When a glider's bow section is slid over its electronics tray, nobody can see the tray's free end, yet it must find its seat. This part sits on that end and carries its share of the tray, under 20 N. From the tray's end face, measured forward on the hull's axis: the bow first offers a 110 mm neck, then a mouth that tapers from 106 to 102 mm, and a 102 mm bore from 3 to 30 mm. A potted electronics unit, 58 mm across, begins at 30 mm, and its short lead loops back toward the tray. The tray has two M4 nuts 20 mm either side of the axis and 3 mm below it. One lead and its plug pass 24 mm above the axis. It stays dry; 30 are needed a year.

The part has to guide itself in, then hold with little play. Acetal slides on the anodised bore without scoring it, and the shape is round, so it is turned from rod.

A land of 101.4 mm diameter leaves 0.3 mm all round in the bore. Ahead of it a cone falls to 76 mm at the tip. Against the 110 mm neck, that tip still enters when the bow is (110 - 76) / 2 = 17 mm off the axis.

The part is 24 mm long and so ends 6 mm short of the potted unit. It is hollowed to 70 mm, which gives the unit's lead room to loop. The wall is 3 mm at the tip, and an 8 mm floor takes the two M4 screws. A 14 mm hole in the floor passes the other lead with its plug.

The part in CadQuery (millimetres):

```python
"""Tray support."""

import cadquery as cq

EDGE = 0.5  # lead-in chamfer
CLEARANCE = {2: 2.4, 3: 3.4, 4: 4.5, 5: 5.5, 6: 6.6}


def both_sides(*places):
    return [(side * x, y) for x, y in places for side in (1, -1)]


NOSE_NECK_R = 55
TRAY_SEAT_R = NOSE_NECK_R - 4
SUPPORT_SCREWS = both_sides((20, -3))
SUPPORT_HOLE = ((0, 24), 14)
SUPPORT_T, SUPPORT_LAND, SUPPORT_LENGTH, SUPPORT_TIP_R, SUPPORT_BORE_R = 8, 10, 24, 38, 35  # its cone finds the bow's neck from 17 off the axis
SUPPORT_OUT = [(TRAY_SEAT_R - 0.3 - EDGE, 0), (TRAY_SEAT_R - 0.3, EDGE), (TRAY_SEAT_R - 0.3, SUPPORT_LAND), (SUPPORT_TIP_R, SUPPORT_LENGTH)]
SUPPORT_IN = [(0, SUPPORT_T), (SUPPORT_BORE_R, SUPPORT_T), (SUPPORT_BORE_R, SUPPORT_LENGTH)]

cone = (
    cq.Workplane("XZ")
    .polyline([(0, 0), *SUPPORT_OUT, *reversed(SUPPORT_IN)])
    .close()
    .revolve(360, (0, 0, 0), (0, 1, 0))
)

holes = (
    cq.Workplane("XY")
    .pushPoints(SUPPORT_SCREWS)
    .circle(CLEARANCE[4] / 2)
    .extrude(SUPPORT_T)
    .pushPoints([SUPPORT_HOLE[0]])
    .circle(SUPPORT_HOLE[1] / 2)
    .extrude(SUPPORT_T)
)

result = cone.cut(holes)
```
